Trays in our vacuum oven stand on two slide-in shelves. Each shelf edge runs between two rails on the chamber's side wall: one carries it, the other, upside down above it, stops it tipping. One part must serve all eight places, so 2,400 a year.

Datum: chamber axis and inner face of the back. The side walls are 124 mm from the axis, stainless 304, 292 mm deep. The shelves' undersides are at heights -50 and +25. A shelf is aluminium, 245 mm wide, 264 mm long and 2 mm thick; the facing rails are set 2.6 mm apart. Carrying rails are centred 147 mm from the back, holding-down rails 122 mm.

A tray weighs up to 5 kg and is 200 mm wide; it needs a free way between left and right. With the shelf drawn out 150 mm, the front end of a carrying rail takes about 36 N.

People load it by feel, and hold the shelf when it is further out. Inside it is 280 °C, under vacuum, with traces of solvent.

What is hard here is finding a 2.6 mm gap with a 2 mm shelf and a loaded tray. So the running face bends away by 30° at its ends, over a 10 mm lead-in. The carrying rail stands 25 mm further forward, and the shelf lands on it before it meets the upper one.

Both ends are flared alike. The same piece then fits left or right, upright or upside down.

The rail is a 12 x 12 mm angle in 1.5 mm stainless 304, laser cut and folded. One leg is welded to the wall, which is the same steel and grows with it; the rail is passivated with the chamber. The other gives the shelf 9 mm of flat bearing: the shelf ends 1.5 mm short of the wall, but the fold rounds off the leg's first 3 mm. Between left and right 224 mm stay free for the 200 mm tray.

If only 15 mm of the leg took the 36 N at its edge, 10.5 mm out from the wall leg, the stress would be 36 x 10.5 / 5.6 = 67 MPa.

CAD program (FreeCAD, mm):

```python
"""Shelf rail. One carries the shelf; a second, upside down, keeps it from tipping. Both ends flare. Origin: where wall and running face meet, at half length; z runs along the rail, x away from the wall, and y points up on a carrying rail."""

import math

import FreeCAD as App
import Part
from FreeCAD import Vector

RAIL_L = 196
RAIL_LEG = 12
RAIL_T = 1.5
RAIL_FLARE = 30
RAIL_FLARE_L = 10


def folded(leg, t, z):
    """The section of a sheet with one square fold, at height z: its outer faces lie on the x and y axes."""
    c = 2 * t  # the fold's centre is at (c, -c)

    def bend(radius):
        d = radius * math.sqrt(0.5)
        return Part.Arc(Vector(c, radius - c, z), Vector(c - d, d - c, z), Vector(c - radius, -c, z)).toShape()

    return Part.Face(Part.Wire([
        Part.makeLine(Vector(leg, 0, z), Vector(c, 0, z)),
        bend(2 * t),
        Part.makeLine(Vector(0, -c, z), Vector(0, -leg, z)),
        Part.makeLine(Vector(0, -leg, z), Vector(t, -leg, z)),
        Part.makeLine(Vector(t, -leg, z), Vector(t, -c, z)),
        bend(t),
        Part.makeLine(Vector(c, -t, z), Vector(leg, -t, z)),
        Part.makeLine(Vector(leg, -t, z), Vector(leg, 0, z)),
    ]))


body_l = RAIL_L - 4 * RAIL_T
body = folded(RAIL_LEG, RAIL_T, -body_l / 2).extrude(Vector(0, 0, body_l))

# The running face goes on alone past the wall leg, then flares
end_x = 2 * RAIL_T + 0.5
end_w = RAIL_LEG - end_x
end = Part.makePlane(end_w, RAIL_T, Vector(end_x, -RAIL_T, RAIL_L / 2))
fold = Vector(0, -2 * RAIL_T, RAIL_L / 2)
axis = Vector(1, 0, 0)
way = App.Rotation(axis, RAIL_FLARE).multVec(Vector(0, 0, RAIL_FLARE_L))

tab = Part.makeBox(end_w, RAIL_T, 2 * RAIL_T, Vector(end_x, -RAIL_T, body_l / 2))
bend = end.revolve(fold, axis, RAIL_FLARE)
flare = end.rotated(fold, axis, RAIL_FLARE).extrude(way)

parts = [tab, bend, flare]
parts += [p.mirror(Vector(0, 0, 0), Vector(0, 0, 1)) for p in parts]
rail = body.multiFuse(parts).removeSplitter()

result = rail
Part.show(result)
```
